A satellite receiver needs a seat at the top of a folding mast.

- The receiver weighs 40 g and is stuck on with a round pad of 25 mm.
- The mast is a 4 mm carbon rod. The seat's face must be square to it, and the joint is permanent.
- Shocks reach 3 g.
- When the mast is folded, the rod lies level, 7.5 mm above a deck plate, and the seat's edge dips into a window in that plate, 26.8 mm wide there. It must not touch the window's sides.
- Outdoor use; 1,000 a year.

The pad sets the least diameter and the window the greatest. A disc of 28 mm leaves a rim round the 25 mm pad. Folded, its width at the deck's upper face is 2 x √(14² - 7.5²) = 23.6 mm, so it passes the window with 1.6 mm each side. A disc of 31 mm would touch.

Squareness comes from a hub under the disc, 7 mm across and 6 mm long, with a 4.1 mm bore for the glued rod. The bore ends at the disc, so the rod's end sets the height and the face stays unbroken for the pad.

I turn it from 6061-T6 bar and anodise it. Face, hub and bore are all round about one axis, and at 1,000 a year this needs no mould. The disc is 2 mm thick, ample for 1.2 N. Chamfers of 0.3 mm break the rim and lead the rod in.

The model, in FreeCAD:

```python
"""Mast disc. The antenna's seat is at z = 0."""

import FreeCAD as App
import Part
from FreeCAD import Vector

EDGE = 0.3
MAST_ROD_D = 4
DISC_D, DISC_T, DISC_HUB_D, DISC_HUB_L = 28, 2, 7, 6


def lead_in(d, z, size=EDGE):
    """The cone that chamfers a bore's mouth in a face."""
    return Part.makeCone(d / 2 + size, d / 2 - size, 2 * size, Vector(0, 0, z))


ROD_BORE = MAST_ROD_D + 0.1

disc = Part.makeCylinder(DISC_D / 2, DISC_T, Vector(0, 0, -DISC_T))
disc = disc.makeChamfer(EDGE, [e for e in disc.Edges if isinstance(e.Curve, Part.Circle)])
hub = Part.makeCylinder(DISC_HUB_D / 2, DISC_T + DISC_HUB_L, Vector(0, 0, -DISC_T - DISC_HUB_L))
disc = disc.fuse(hub).removeSplitter()
disc = disc.cut(Part.makeCylinder(ROD_BORE / 2, DISC_HUB_L, Vector(0, 0, -DISC_T - DISC_HUB_L)))
disc = disc.cut(lead_in(ROD_BORE, -DISC_T - DISC_HUB_L))

result = disc.removeSplitter()
Part.show(result)
```
